In the universal joint of an underwater thruster, stainless shoulder pins turn in aluminium ears, and the two metals must not touch in sea water. Design the bush between them. Measured outwards from the face of the joint's cross, on which the pin's shoulder seats, the ear begins at 1 mm and ends at 9 mm, with a reamed 10 mm hole; the pin is 8 mm in diameter and its 13 mm head begins at 10 mm. The joint swings slowly by 20 degrees either way. A bush bears up to 600 N across its axis and 250 N along it, towards the ear. Twenty are needed a year.

Acetal insulates, runs on stainless steel with only water as a lubricant and swells little, so I turn the bush from acetal rod.

It is 9.8 mm long, from 0.1 to 9.9 mm off the cross. A flange 0.9 mm thick and 13 mm across fills the gap between cross and ear and takes the push along the axis. The far end stands 0.9 mm out of the ear, so the pin's head can only meet plastic. With 0.1 mm free at each end, nothing clamps the joint.

The ear backs only 8 mm of the bush, so across the axis the pressure is 600 / (8 × 8) = 9.4 MPa, still modest for slow swinging. The outside is 10.04 mm for a light press, with a tapered lead-in. Pressing closes the bore and water swells it further, so it is turned to 8.1 mm. The flange, shut in between ear and cross, keeps the bush from walking out.

CAD program (build123d, mm):

```python
"""Pivot bush."""

from build123d import *

PIN_D = 8
PIN_L = 10
BUSH_D = 10
EAR_GAP = 1
GIMBAL_BAR = 5
GIMBAL_PIN_D = 6
GIMBAL_BUSH_D = 8


def outline(corners, inset=0):
    """A face through corners (u, v, radius)."""
    with BuildSketch(mode=Mode.PRIVATE) as sketch:
        turn = sum(a[0] * b[1] - a[1] * b[0] for a, b in zip(corners, corners[1:] + corners[:1]))
        Polygon(*[c[:2] for c in (corners if turn > 0 else corners[::-1])], align=None)
        for u, v, *radius in corners:
            if radius and radius[0]:
                fillet(sketch.vertices().sort_by_distance((u, v, 0))[0], radius[0])
        if inset:
            offset(amount=-inset)
    return sketch.sketch.face()


def turned(outside, inside=(), grooves=()):
    """The half section of a turned piece. outside, inside: (r, z, corner radius) with z rising; grooves: (z0, z1, root radius)."""
    inside = list(inside) or [(0, outside[0][1]), (0, outside[-1][1])]
    corners = list(dict.fromkeys([*outside, *inside[::-1]]))
    with BuildSketch(mode=Mode.PRIVATE) as section:
        add(outline(corners))
        for z0, z1, root in grooves:
            with Locations((root, z0)):
                Rectangle(20, z1 - z0, align=(Align.MIN, Align.MIN), mode=Mode.SUBTRACT)
    return Plane.XZ * section.sketch.face()


BUSHES = {"pivot": (PIN_D, BUSH_D, PIN_L - 0.1), "gimbal": (GIMBAL_PIN_D, GIMBAL_BUSH_D, EAR_GAP + GIMBAL_BAR)}  # pin, seat, end


def bush_profiles(kind):
    """Shut in by its flange. The bore leaves room for the press and for swelling."""
    pin, outside, end = BUSHES[kind]
    flange, tight = outside / 2 + 1.5, outside / 2 + 0.02
    return [(flange, 0.1), (flange, EAR_GAP), (tight, EAR_GAP), (tight, end - 0.6), (outside / 2 - 0.25, end)], [(pin / 2 + 0.05, 0.1), (pin / 2 + 0.05, end)]


kind = "pivot"

with BuildPart() as bush:
    revolve(turned(*bush_profiles(kind)), Axis.Z)

result = bush.part
```
